- Keeps a swinging lift link in its place along a fixed cross shaft.
- Datum: x = 0 on the crawler's centre plane.
- Shaft: 15.95 mm steel.
- Link: outer face at x = 68. Its bore's chamfer ends at 19 mm diameter, and flat metal begins there. It swings through 58°, slowly.
- Body cheek: inner face at x = 101.
- Side load: up to 250 N, when the crawler leans.
- Damp air, no regular greasing.
- Needed: 24 a year.

Bore and length follow from shaft and gap; what is left to choose is the wall and the metal. The gap is 33 mm, and the sleeve is 32.6 mm long. The 0.4 mm of play lets the link swing freely without wandering.

The outside is 20 mm. That gives a 2 mm wall and a bearing rim 0.5 mm wide on the link's flat face, 31 mm² in all. At 250 N it sees 8 MPa, so 6061 is enough and steel would only add mass. The rim is narrow, so any wear will show here first.

The sleeve is turned from bar, reamed to 16 mm to slide on the shaft, and anodised against the damp.

The part in build123d (millimetres):

```python
"""Shaft sleeve, drawn from its own end: z = 0 is the end at the link, and z runs outward along the crawler's x."""

from functools import cache
from math import acos, atan2, cos, degrees, hypot, radians, sin
from build123d import *

Y = Vector(0, 1, 0)


def polar(r, angle, centre=(0, 0)):
    return centre[0] + r * cos(radians(angle)), centre[1] + r * sin(radians(angle))


BIG_PIN_D = 16
DECK_X = 101
BRACKET_X = 57
RAISE_W = 22


def at(axis, w, u, v):
    """The point w along an axis, with u and v on the other two in the order x, y, z."""
    return Vector(w, u, v) if axis.X else Vector(u, w, v) if axis.Y else Vector(u, v, w)


def outline(axis, w, circles):
    """A wire that runs anticlockwise round circles (u, v, r): r > 0 is convex, r < 0 concave, 0 a corner."""
    if len(circles) == 1:
        return Wire.make_circle(circles[0][2], Plane(at(axis, w, *circles[0][:2]), z_dir=axis))
    ways = [degrees(atan2(b[1] - a[1], b[0] - a[0]) - acos((a[2] - b[2]) / hypot(b[0] - a[0], b[1] - a[1]))) for a, b in zip(circles, [*circles[1:], circles[0]])]
    edges = []
    for k, (u, v, r) in enumerate(circles):
        come, go, after = ways[k - 1], ways[k], circles[(k + 1) % len(circles)]
        turn = (go - come) % 360 if r > 0 else -((come - go) % 360)
        if r:
            edges.append(Edge.make_three_point_arc(*(at(axis, w, *polar(r, come + turn * f, (u, v))) for f in (0, 0.5, 1))))
        edges.append(Edge.make_line(at(axis, w, *polar(r, go, (u, v))), at(axis, w, *polar(after[2], go, after))))
    return Wire(edges)


def polygon(*corners):
    """The circles of an anticlockwise polygon whose corners are (u, v) or (u, v, radius)."""
    circles = []
    for k, corner in enumerate(corners):
        before, here, after = (Vector(*corners[i % len(corners)][:2]) for i in (k - 1, k, k + 1))
        a, b, r = (before - here).normalized(), (after - here).normalized(), corner[2] if len(corner) > 2 else 0
        centre = here + (a + b).normalized() * (r / sin(acos(a.dot(b)) / 2))
        circles.append((centre.X, centre.Y, r if b.cross(a).Z > 0 else -r))
    return circles


def section(*corners):
    """Half the section of a turned piece, as (radius, z) or (radius, z, corner radius), anticlockwise."""
    return Face(outline(Y, 0, polygon(*corners)))


@cache
def make_ring(bore, outside, length):
    """A plain ring or sleeve, standing on z = 0."""
    with BuildPart() as ring:
        revolve(section((bore / 2, 0), (outside / 2, 0), (outside / 2, length), (bore / 2, length)), Axis.Z)
    return ring.part


LINK_OUT = BRACKET_X + RAISE_W / 2

result = make_ring(BIG_PIN_D, 20, DECK_X - LINK_OUT - 0.4)
```
